Users choose one of eight crimp depths with this dial, which must lift to turn and hold its setting when dropped. It sits on a flat cheek, the datum for heights. A shaft below has a 9 mm square pocket from -0.1 to -3.7 mm, with one corner of 4.4 mm radius and three of 2 mm. A fixed 2.5 mm pin, 14.8 mm from the axis, stands 1.5 mm above the cheek. The settings lie at 0, 24, 44, 64, 83, 101, 120 and 144 degrees, turned counter-clockwise as seen from above, and are read at an arrow on the cheek opposite the pin. At 0 the pocket's blunter corner lies 45 degrees counter-clockwise from the pin. The strut can push the dial against the pin with 7.4 N·m. Through the middle passes a 5 mm post. A 6.7 mm spring round it pushes down from a shoulder at 5.8 mm, above which the post is 6.8 mm thick; the post's head begins at 8.5 mm, and the underside of a removable clip wire is at 6.6 mm. Indoor use with oily hands; 4,000 a year.

Eight notches in the rim, 2.6 mm wide, drop over the pin. A disc of 30.6 mm diameter reaches 0.5 mm past the pin's centre, and at 1.5 mm thick it lies flush with the pin's end. In a jam the pin sees 7.4 N·m / 14.8 mm = 0.5 kN, so I use steel.

The hub ends 6.2 mm above the cheek. With the clip in, the dial can lift only 0.4 mm and stays on the pin. With it out, the dial lifts 2.3 mm to the post's head, which clears the pin by 0.8 mm while 1.2 mm of the square is still in its pocket. The square below is 8.92 mm across, to slide, with the same blunter corner. A 7 mm well in the hub houses the spring and slides over the post's 6.8 mm part.

Eight engraved ticks are evenly spaced at 20 degrees for reading, and the notches lie up to 2 degrees off them. The dial is turned from free-cutting steel bar, milled and blackened.

The part in OpenSCAD (millimetres):

```openscad
// Dial. z points up along its axis, with the cheek's face at z = 7.5; at setting 0 the pin lies on +x.

$fn = 96;

SHEET = 2.5;
INSIDE = 5;
OUTSIDE = INSIDE + SHEET;
MARK_DEEP = 0.3;
FIT = 0.04;
DIAL_D = 30.6;
DIAL_T = 1.5;
HUB_D = 9.4;
HUB_TOP = 13.7;
FIRST_TICK = 178;
STEP = 20;
TICK = [11.5, 14];
SETTINGS = [0, 24, 44, 64, 83, 101, 120, 144];
NOTCH_R = 14.6;
NOTCH_W = 2.6;
// one corner of the dial's square is blunter, so it goes in one way only
DRIVE_AF = 9;
DRIVE_R = 2;
DRIVE_KEY_R = 4.4;
DRIVE_FLOOR = 3.8;
WELL_D = 7;
WELL_FLOOR = 7.9;
SHANK_D = 5;

DIAL_BOTTOM = DRIVE_FLOOR + 0.1;
DIAL_BORE = SHANK_D + 0.2;
EPS = 0.01;

// The V that an engraving cutter leaves along x, from radius a to b, on the face at z.
module groove(a, b, z) {
    translate([a, 0, z])
        rotate([0, 90, 0])
            cylinder(r = MARK_DEEP, h = b - a, $fn = 4);
}

// The keyed square under the dial, which slides in a pocket of the shaft.
module drive(bottom, top, play = 0) {
    side = DRIVE_AF - 2 * play;
    translate([0, 0, bottom])
        linear_extrude(top - bottom)
            hull()
                for (x = [-1, 1], y = [-1, 1]) {
                    r = (x + y == 2 ? DRIVE_KEY_R : DRIVE_R) - play;
                    translate([x, y] * (side / 2 - r))
                        circle(r);
                }
}

module dial_profile() {
    r = DIAL_D / 2;
    top = OUTSIDE + DIAL_T;
    polygon([
        [0, OUTSIDE], [r, OUTSIDE], [r, top - 0.3], [r - 0.3, top],
        [HUB_D / 2, top], [HUB_D / 2, HUB_TOP], [WELL_D / 2, HUB_TOP],
        [WELL_D / 2, WELL_FLOOR], [0, WELL_FLOOR]
    ]);
}

module notch() {
    linear_extrude(HUB_TOP)
        hull()
            for (x = [NOTCH_R, NOTCH_R + 2])
                translate([x, 0])
                    circle(d = NOTCH_W);
}

module dial() {
    difference() {
        union() {
            rotate_extrude()
                dial_profile();
            drive(DIAL_BOTTOM, OUTSIDE + EPS, FIT);
        }

        translate([0, 0, DIAL_BOTTOM - EPS])
            cylinder(d = DIAL_BORE, h = WELL_FLOOR - DIAL_BOTTOM + 2 * EPS);

        for (turn = SETTINGS)
            rotate(-turn)
                notch();

        for (k = [0 : len(SETTINGS) - 1])
            rotate(FIRST_TICK - k * STEP)
                groove(TICK[0], TICK[1], OUTSIDE + DIAL_T);
    }
}

dial();
```
